240,000 of these are needed a year, 24 to a motor. Each one insulates a coil side from the iron of its stator slot.
- Stack: 115 mm long. Slots run parallel to its axis.
- Slot, by radius from that axis: 5.0 mm wide at 42, 8.4 mm wide at 55, with 1 mm corners at the bottom. A 2 mm mouth opens toward the bore between the tooth tips at 42.
- Coil side: 28 turns of three enamelled 0.71 mm wires, drawn in from the bore side. It bends away beyond the stack's ends.
- A separate trough of 0.35 mm film, pushed in with the coil, closes the mouth. It covers the backs of the tooth tips, and its legs reach down inside the liner to radius 45.5.
- Supply: 200 V. The winding runs at about 90 C, and a switch cuts out at 130 C.
- The finished winding is dipped in varnish and baked.

The liner has to keep wire off the iron and take little room from the copper. I use polyester film 0.35 mm thick, which stands the 130 C cut-out. It is drawn hot through a die into a trough and cut to length, so it keeps the slot's shape before the coil arrives.

The trough follows both sides and the bottom of the slot, with 1 mm outer corners, and stays open toward the tooth tips for the wire to enter. Inside it about 75 mm2 is left, and 72 mm2 once the piece that closes the mouth is in. The copper takes 28 x 3 x 0.396 = 33 mm2, or 46% of that, a fill that can still be drawn in.

It is 119 mm long, so 2 mm stands out past each end of the stack. There the wire bends over the film and not over the sharp edge of the last sheet.

The part in build123d (millimetres):

```python
"""Slot liner. A polyester trough"""

from math import cos, radians, tan
from build123d import *

SHEET_T, SHEETS = 0.5, 230
STACK_L = SHEETS * SHEET_T
SLOTS = 24
TOOTH_W = 6
SLOT_TOP = 42
SLOT_BOTTOM = 55
SLOT_CORNER = 1
SLOT_ANGLE = 360 / SLOTS
LINER_T, LINER_PAST = 0.35, 2


def slope(degrees):
    return tan(radians(degrees))


def level(z):
    return Plane.XY.offset(z)


def outline(*corners):
    """A polygon from (x, y) corners; a third number rounds that corner."""
    with BuildSketch() as sketch:
        points = [c[:2] for c in corners]
        area = sum(a[0] * b[1] - a[1] * b[0] for a, b in zip(points, points[1:] + points[:1]))
        Polygon(*(points if area > 0 else points[::-1]), align=None)
        for x, y, radius in (c for c in corners if len(c) == 3):
            fillet(sketch.vertices().sort_by_distance((x, y, 0))[0], radius)
    return sketch.sketch


def slot_half_width(radius):
    """Teeth have parallel sides, so the slots widen outward."""
    return radius * slope(SLOT_ANGLE / 2) - TOOTH_W / 2 / cos(radians(SLOT_ANGLE / 2))


def mirrored(corners):
    """Corners above the X axis, followed by their images below it."""
    return [*corners, *((c[0], -c[1], *c[2:]) for c in corners[::-1])]


def slot_side(radius, inset):
    """A point on the slot's side, set in from the tooth."""
    return radius, slot_half_width(radius) - inset / cos(radians(SLOT_ANGLE / 2))


def liner_face(inset):
    """The slot from the tooth tips to its bottom, set in from its sides and bottom."""
    return mirrored([slot_side(SLOT_TOP, inset), (*slot_side(SLOT_BOTTOM - inset, inset), SLOT_CORNER - inset)])


face = liner_face
t = LINER_T

with BuildPart() as trough:
    with BuildSketch(level(-LINER_PAST)):
        add(outline(*face(0)))
        add(outline(*face(t)), mode=Mode.SUBTRACT)
    extrude(amount=STACK_L + 2 * LINER_PAST)

result = trough.part
```
